- Lies on each end of a 12-slot stator core, between steel and coils. One of the two also carries a circuit board. Heights are from the core's face.
- Core: bore 44, teeth 5.4 wide, slot mouths 2.6, slot floors at radius 34.3. A 0.25 mm film lines the slots and ends flush with the insulator.
- Coils: needle-wound, from radius 23.7 to 34.1. They build up 2.3 mm at the inner end and 4.8 mm at radius 33.1.
- Board: 70.4 across, soldered to the coil tails; it must clear the end turns.
- A casting with a 72 mm bore slides over the rear insulator.
- 3 mm of creepage from wire to core; winding at 125 °C, later potted in epoxy.
- 20,000 a year.

Soldering heat and a 125 °C winding point to PPS-GF40, injection-moulded. The ring repeats the core's slots, so the needle passes through both, and its 44.6 bore stands back from the core's. It is 2.8 thick; with the film's 0.25 edge that makes 3 mm of creepage.

At the bore, lips 1.3 thick rise to 5.5. The coils end at 2.8 + 2.3 = 5.1 there, so the wire can't slip inward. At the rim, twelve posts stand behind the teeth, with 12.6 mm gaps over the slots. They rise to 8, while the end turns reach 7.6, so a board laid on them clears the copper by 0.4.

The outside is 71.4, which leaves 0.3 a side in the casting's bore. A gate's vestige could touch there, so the gate sits on a flat sunk 0.5 into the rim. The posts have 2° of draft outside and 1° inside, and their gaps 1°. The bore and the slots' sides run up to 5.5 deep at the lips, and with no draft they would drag in the mould. So the upright faces of ring and lips have 0.5°, and the plastic narrows away from the core; over 5.5 that takes 0.05 a side, and it leaves the lips 1.2 thick at the top. Both ends use this same piece.

The model, in build123d:

```python
"""End insulator."""

import math
from build123d import *

STATOR_BORE = 44
TEETH = 12
TOOTH_W = 5.4
TOOTH_NECK = 23.3  # where the flank meets the tip, along the tooth
SLOT_FLOOR = 34.3
SLOT_MOUTH, SLOT_MOUTH_AT = 2.6, 22.8
SLOT_R = 0.6
INSULATOR_T = 2.8  # with the liner's edge, 3 of creepage from the wire to the core
INSULATOR_D, INSULATOR_BORE = 71.4, 44.6
INSULATOR_FLAT = 0.5  # the gate is sunk on it, so that its vestige stays inside the rim and clears the housing's spigot
INSULATOR_LIP_T, INSULATOR_LIP_H = 1.3, 5.5  # inner lips; heights are from the core
INSULATOR_POST_T, INSULATOR_POST_H, INSULATOR_GAP = 1.3, 8, 12.6  # outer posts, which carry the board
INSULATOR_DRAFT = 0.5  # on ring and lips, which narrow away from the core


def tan(degrees):
    return math.tan(math.radians(degrees))


def polar(radius, degrees):
    return radius * math.cos(math.radians(degrees)), radius * math.sin(math.radians(degrees))


def outline(points):
    """A closed outline; a point's third number rounds that corner."""
    area = sum(p[0] * q[1] - q[0] * p[1] for p, q in zip(points, [*points[1:], points[0]]))
    with BuildSketch() as sketch:
        Polygon(*[p[:2] for p in (points if area > 0 else points[::-1])], align=None)
        for x, y, radius in (p for p in points if len(p) > 2 and p[2]):
            fillet(sketch.vertices().sort_by_distance((x, y, 0))[0], radius)
    return sketch.face()


def half_section(points):
    """Radius and station pairs, to be revolved about z."""
    return Plane.XZ * outline(points)


HALF_PITCH = 180 / TEETH


def slot_corners():
    """One side of the slot that lies on +x, from the bore to the floor."""
    c, s = polar(1, HALF_PITCH)
    neck = (TOOTH_NECK * c + TOOTH_W / 2 * s, TOOTH_NECK * s - TOOTH_W / 2 * c)
    floor = (SLOT_FLOOR, neck[1] + (SLOT_FLOOR - neck[0]) * s / c)
    return [(STATOR_BORE / 2 - 1, SLOT_MOUTH / 2, 0), (SLOT_MOUTH_AT, SLOT_MOUTH / 2, 0), (*neck, SLOT_R), (*floor, SLOT_R)]


def both_sides(half):
    return [*half, *[(x, -y, *rest) for x, y, *rest in reversed(half)]]


RIM_TOP = INSULATOR_D / 2 - tan(INSULATOR_DRAFT) * INSULATOR_T  # the rim's radius where the posts begin


def insulator_posts():
    """A wall round the coils, open over each slot."""
    inner, outer, lean = INSULATOR_D / 2 - INSULATOR_POST_T, RIM_TOP, tan(1) * (INSULATOR_POST_H - INSULATOR_T)
    with BuildPart() as posts:
        revolve(half_section([(inner, INSULATOR_T), (outer, INSULATOR_T), (outer - 2 * lean, INSULATOR_POST_H), (inner + lean, INSULATOR_POST_H)]), Axis.Z)
        with BuildSketch(Plane.XY.offset(INSULATOR_T)):
            with PolarLocations(inner, TEETH):
                Rectangle(5, INSULATOR_GAP)
        extrude(amount=INSULATOR_POST_H, taper=-1, mode=Mode.SUBTRACT)
    return posts.part


with BuildPart() as insulator:
    lean, bore, lip = tan(INSULATOR_DRAFT), INSULATOR_BORE / 2, INSULATOR_BORE / 2 + INSULATOR_LIP_T
    revolve(half_section([  # lips keep the wire out of the bore
        (bore, 0), (INSULATOR_D / 2, 0), (RIM_TOP, INSULATOR_T), (lip, INSULATOR_T),
        (lip - lean * (INSULATOR_LIP_H - INSULATOR_T), INSULATOR_LIP_H), (bore + lean * INSULATOR_LIP_H, INSULATOR_LIP_H),
    ]), Axis.Z)
    with BuildSketch():  # the core's slots, which widen away from it
        with PolarLocations(0, TEETH):
            add(outline(both_sides(slot_corners())))
    extrude(amount=INSULATOR_LIP_H, taper=-INSULATOR_DRAFT, mode=Mode.SUBTRACT)
    add(insulator_posts())
    split(bisect_by=Plane((INSULATOR_D / 2 - INSULATOR_FLAT, 0, 0), z_dir=(1, 0, lean)), keep=Keep.BOTTOM)  # the gate's flat, with the same draft

result = insulator.part
```
